The thumb of a prosthetic hand bends on a flexible strip, and this piece clamps the strip's root to the thumb's base. The hinge line is x = 0, z = 0, with x toward the thumb's tip and z toward its back.

The base's flat face lies at z = 1 and runs back to x = -16.25. The base is 20 mm wide at the hinge and about 15 at x = -18, and behind x = -9.6 it is solid down to z = -3. The strip is 7 mm wide, its top flush with that face, and ends at x = -9.4. Lugs on the base rise to z = 3, from x = -4.2 to -8.2 and 3.7 to 5.7 mm each side of the middle.

The next link has round cheeks of 2 mm radius on the hinge line, out to 6.3 mm each side. They push back with up to 97 N, tilted as much as 30° upward. Its stop lugs land at x = -0.4. A return spring of 0.45 mm wire with half-loop ends pulls up to 4.4 N from a point at x = 0.8, z = 5.4. It lies in a tunnel in the next link, 4.7 mm wide and up to z = 7.75. Yearly need: 200.

This is a lid that must clamp, locate and hold a spring, with a skin that carries on the base's shape. PA12 powder printing makes all of that in one piece; it is then painted.

The cover runs from x = -16 to -0.4, where its flat end is the stop for the next link. Pockets fit over the base's lugs with 0.25 mm of play. The screws have only 0.15 mm a side in their 2.5 mm holes, so they meet the shear first: at full bend up to 97 × cos 30° = 84 N, or 84 / (2 × 2.2 × 2.6) = 7 MPa on the nylon round them, which it bears. The lugs stand behind them as a second stop. Round seats of 2.25 mm radius clear the cheeks.

Two 2.2 mm screws sit behind the strip at x = -12.4, 3.2 mm each side of the middle, with 2.6 mm of nylon under their heads. At full bend up to 97 × sin 30° = 49 N lifts the front. About the rear edge that puts 49 × 16 / 3.6 = 218 N on the two screws, or 12 MPa under each head.

The spring's point lies past the hinge, so a short fork reaches out to a 1.8 mm bar there. The fork is too short for a hook to pass behind the bar, so I hollow the cover 1.6 mm deep round it, in a 1.4 mm slot.

CAD program (build123d, mm):

```python
"""Thumb ligament cover.

STUB is the brief's datum. Here its origin lies at (62, 0, -17.5), its x runs along (0.31, 0, -0.95) and its z along (-0.95, 0, -0.31).
"""

import math
from bisect import bisect
from functools import cache
from build123d import *

PLAY = 0.25  # between printed faces
SMALL_CLEAR = 2.5
SMALL_RECESS = 4.6
PROXIMALS = {"index": (37, 17.3, 0.1, 9.8, 8.9), "long": (37, 18.5, 0.8, 10.3, 9), "little": (27, 15.2, 0.2, 9.2, 8.7), "thumb": (27, 20, 0.8, 10.3, 9)}
FINGER_BELLY, FINGER_FULL = 9, 2.4
JOINT_GAP = 0.4
TIP_SCREW_SEAT = 2.6
LIGAMENT_T = 1
LIGAMENT_W = 7
PARTING = LIGAMENT_T  # the hinge line lies in the ligament's underside, so the ligament keeps its length as it bends
CHEEK_R, CHEEK_Y = 2, (LIGAMENT_W / 2 + 0.2, 6.3)  # round cheeks beside the ligament take the tendon's thrust
EAR_X, EAR_Y, EAR_H = (4.2, 8.2), (CHEEK_Y[0], 5.7), 3
HOOK_BAR_D = 1.8
HORN_W = 4.2
HOOK_SLOT = 1.4
HOOK_ROOM = 1.6
HORNS = {"index": (3.2, 4.5), "long": (3.2, 4.5), "little": (2.6, 4.2), "thumb": (0.8, 5.4)}  # x and z of the bar for each digit's return spring: past the hinge, so a folded joint holds its spring clear of the ligament
BARREL_R = 8.5
THUMB_HINGE, THUMB_LEAN, STUB_L, STUB_COVER_L, STUB_SCREW = (62, 0, -17.5), 72, 18, 16, (-12.4, 3.2)
FLAT = (Align.CENTER, Align.CENTER, Align.MIN)
CUT, KEEP = Mode.SUBTRACT, Mode.INTERSECT
sin, cos, tan = (lambda angle, f=f: f(math.radians(angle)) for f in (math.sin, math.cos, math.tan))
STUB = Location(Plane(THUMB_HINGE, x_dir=(cos(THUMB_LEAN), 0, -sin(THUMB_LEAN)), z_dir=(-sin(THUMB_LEAN), 0, -cos(THUMB_LEAN))))
BACKWARD = Rot(0, 0, 180)


def slab(xs, ys, zs, mode=Mode.ADD):
    """A block between limits, at the current locations."""
    with Locations((sum(xs) / 2, sum(ys) / 2, sum(zs) / 2)):
        Box(abs(xs[1] - xs[0]), abs(ys[1] - ys[0]), abs(zs[1] - zs[0]), mode=mode)


def post(d, z0, z1, mode=Mode.ADD):
    """A cylinder on the local Z axis."""
    with Locations((0, 0, min(z0, z1))):
        Cylinder(d / 2, abs(z1 - z0), align=FLAT, mode=mode)


def bore(d, z0, z1):
    post(d, z0, z1, CUT)


def across(width):
    return -width / 2, width / 2


def outline(plane, points):
    with BuildSketch(plane) as sketch:
        with BuildLine():
            Polyline(*points, close=True)
        make_face()
    return sketch.sketch


def steps(a, b, count):
    return [a + (b - a) * k / count for k in range(count + 1)]


def row_at(rows, x):
    """The sizes at x, on curves that pass through the rows and never overshoot them."""
    k = min(max(bisect([r[0] for r in rows], x) - 1, 0), len(rows) - 2)
    rate = lambda i, c: (rows[i + 1][c] - rows[i][c]) / (rows[i + 1][0] - rows[i][0])

    def slope(i, c):
        p, q = rate(max(i - 1, 0), c), rate(min(i, len(rows) - 2), c)
        return 2 * p * q / (p + q) if p * q > 0 else 0

    h = rows[k + 1][0] - rows[k][0]
    t = (x - rows[k][0]) / h
    return [(1 + 2 * t) * (1 - t) ** 2 * rows[k][c] + t * (1 - t) ** 2 * h * slope(k, c) + t * t * (3 - 2 * t) * rows[k + 1][c] + t * t * (t - 1) * h * slope(k + 1, c) for c in range(1, len(rows[0]))]


def oval(angle, a, b, full):
    """Radius of an oval with the half axes a and b; full is 2 for an ellipse, 6 for nearly a box."""
    return (abs(cos(angle) / a) ** full + abs(sin(angle) / b) ** full) ** (-1 / full)


def skin(point, stations, count, start, wall=0.0):
    """A loft through closed sections across X; with a wall, the room inside it."""
    sections = []
    for x in stations:
        ring = []
        for angle in steps(start, start + 360, count)[:-1]:
            p = point(x, angle)
            if wall:
                out = (point(x, angle + 0.5) - point(x, angle - 0.5)).cross(Vector(1, 0, 0)).normalized()
                p -= out * wall * math.hypot(1, out.dot(point(x + 0.5, angle) - point(x - 0.5, angle)))
            ring.append(p)
        sections.append(Wire([Edge.make_spline(ring, periodic=True, parameters=list(range(count + 1)))]))
    return Solid.make_loft(sections)


def finger_point(rows, x, angle, size=1.0):
    half, z0, z1 = row_at(rows, x)
    r = size * oval(angle, 1, 1, FINGER_FULL)
    return Vector(x, r * cos(angle) * half, (z0 + z1) / 2 + r * sin(angle) * (z1 - z0) / 2)


def cheek_seats(places):
    """The thumb's base forms the lower part of each seat, this cover the upper."""
    with Locations(*[place * Rot(90, 0, 0) for place in places]):
        bore(2 * (CHEEK_R + PLAY), *across(2 * (CHEEK_Y[1] + PLAY)))


def ear_pockets(places):
    with Locations(*places):
        with Locations((0, sum(EAR_Y) / 2), (0, -sum(EAR_Y) / 2)):
            slab((EAR_X[0] - PLAY, EAR_X[1] + PLAY), across(EAR_Y[1] - EAR_Y[0] + 2 * PLAY), (0, EAR_H + PLAY), CUT)


def horn(joint, kind):
    """A fork that reaches over the joint into the next link's tunnel, with a bar for the return spring's hook."""
    (x, z), r = HORNS[kind], HOOK_BAR_D / 2
    side = [(-JOINT_GAP - 0.5, z - r), (x, z - r), (x, z + r), (-JOINT_GAP, z + 2 * r), (-JOINT_GAP - 0.5, z + 2 * r)]
    extrude([(joint * outline(Plane.XZ.offset(way * (HORN_W + HOOK_SLOT) / 4), side)).face() for way in (1, -1)], (HORN_W - HOOK_SLOT) / 4, both=True)
    with Locations(joint * Pos(x, 0, z) * Rot(90, 0, 0)):
        if x - r + JOINT_GAP < HOOK_ROOM:  # behind a short fork the cover is hollowed, so that the hook goes round the bar
            Cylinder(r + HOOK_ROOM, HOOK_SLOT, mode=CUT)
        Cylinder(r, HORN_W)


@cache
def stub_skin():
    half, top = PROXIMALS["thumb"][1] / 2, PROXIMALS["thumb"][3]
    rows = [(-STUB_L, BARREL_R - 1, -7, 9), (-STUB_L / 2, half - 0.5, -FINGER_BELLY, top), (0, half, -FINGER_BELLY, top)]
    return STUB * skin(lambda x, a: finger_point(rows, x, a), steps(-STUB_L, -JOINT_GAP, 4), 16, -90)


def stub_screws():
    return [STUB * Pos(STUB_SCREW[0], way * STUB_SCREW[1], 0) for way in (1, -1)]


with BuildPart() as cover:
    add(stub_skin())
    with Locations(STUB):
        slab((-STUB_COVER_L, 2), across(30), (PARTING, 30), KEEP)
    horn(STUB, "thumb")
    ear_pockets([STUB * BACKWARD])
    cheek_seats([STUB])
    with Locations(*stub_screws()):
        bore(SMALL_CLEAR, 0, PARTING + TIP_SCREW_SEAT)
        bore(SMALL_RECESS, PARTING + TIP_SCREW_SEAT, 15)

result = cover.part
```
